- One of a pair on top of a mower's console; water lying across both closes a sensing circuit of very small current.
- Datum: the console's outer surface on the hole's axis.
- Console: a 3.1 mm hole, 8 mm deep through wall and boss, which must end up watertight.
- Its partner: 14 mm away, centre to centre.
- A wire is spot-welded to the inner end, which must stand clear of the boss.
- Rain, fertiliser, hosing and sun for years.
- 60,000 a year.

Corrosion would change the reading, so I use 304 stainless, which also takes a spot weld.

The shank is 3 mm thick and 14 mm long. It leaves room in the hole for a thin film of adhesive, which holds and seals it, and stands 6 mm out of the boss for the wire. A 7 mm head gives the water something to touch and covers the bond. Between two heads 7 mm stays dry until rain lies on the console. The head is only 1.5 mm high and rounded at the edge.

At this number heading wastes no metal. The head holds as much steel as about 7.5 mm of wire, or 2.5 diameters. That is more than one blow upsets without buckling, so the first blow forms a cone and the second flattens it.

The part in build123d (millimetres):

```python
"""Rain electrode."""

import math
from build123d import *

RAIN_PIN = (3, 14, 7, 1.5)


def outline(corners, z=0, inset=0):
    """A sketch at height z: straight sides and round corners, drawn inset inside the corners given."""
    points = [Vector(c[0], c[1], z) for c in corners]
    ring = list(zip(points[-1:] + points, points, points[1:] + points[:1]))
    hand = math.copysign(1, sum(p.cross(q).Z for _, p, q in ring))
    turns = []
    for (before, p, after), corner in zip(ring, corners):
        a, b = (p - before).normalized(), (after - p).normalized()
        na, nb = Vector(-a.Y, a.X) * hand, Vector(-b.Y, b.X) * hand
        bend = math.atan2(a.cross(b).Z, a.dot(b)) * hand
        p = p + (na + nb) * (inset / (1 + na.dot(nb)))
        r = max(corner[2] - inset * math.copysign(1, bend), 0.3) if corner[2:] and corner[2] else 0
        leg = r * math.tan(abs(bend) / 2)
        turns.append((p - a * leg, p + (b - a).normalized() * r * (1 / math.cos(bend / 2) - 1), p + b * leg) if r else (p,))
    edges = []
    for turn, following in zip(turns, turns[1:] + turns[:1]):
        if len(turn) == 3:
            edges.append(Edge.make_three_point_arc(*turn))
        if (following[0] - turn[-1]).length > 1e-5:
            edges.append(Edge.make_line(turn[-1], following[0]))
    return Face(Wire(edges))


def front_view(corners, y=0):
    """A sketch of corners (x, z, radius): the half section of a round piece."""
    return Plane.XZ.offset(-y) * outline(corners)


d, length, head, high = RAIN_PIN
with BuildPart() as electrode:
    revolve(front_view([(0, high), (head / 2, high, 1), (head / 2, 0), (d / 2, 0), (d / 2, 0.4 - length), (d / 2 - 0.4, -length), (0, -length)]), Axis.Z)

result = electrode.part
```
